A robot's wheel rocker swings on the end of a fixed shaft. This part stops it from sliding off.

- The shaft's end is 30 mm in diameter, with an M10 thread in its centre.
- A hardened thrust ring, 30.2 mm inside and 46 mm outside, lies between the rocker and this part. The part must back the whole ring.
- The rocker has 0.4 mm of end float, set by the shaft's length, which the part must not take up.
- The rocker swings 2.6° each way. When the laden robot skids sideways, it pushes outward with up to 1.4 kN.
- The place is dusty and gets no care.
- Two go into each robot, and 120 robots are built a year.

A flat disc does this job, laser cut from 5 mm S235. Its 46 mm outside matches the thrust ring, and its 11 mm bore clears an M10 screw. The screw clamps it against the shaft's end face, so the float stays as the shaft sets it.

The thickness follows from bending. The ring pushes at a mean diameter of 38 mm, and the screw's head holds at 16 mm, so the lever is 11 mm. 1400 N × 11 mm over a section of π × 16 × 5² / 6 = 209 mm³ gives 74 MPa. At 3 mm it would be about 205 MPa, too near the yield point of 235.

The hardened ring takes the wear, so the disc can stay soft. Tumbling breaks its edges, and zinc keeps off rust.

The model, in CadQuery:

```python
"""End washer."""

import cadquery as cq

CLEAR = {3: 3.4, 4: 4.5, 5: 5.5, 6: 6.6, 8: 9, 10: 11}  # ISO 273 medium
WASHER_T = 5

washer = cq.Workplane("XY").circle(46 / 2).circle(CLEAR[10] / 2).extrude(WASHER_T)

result = washer
```
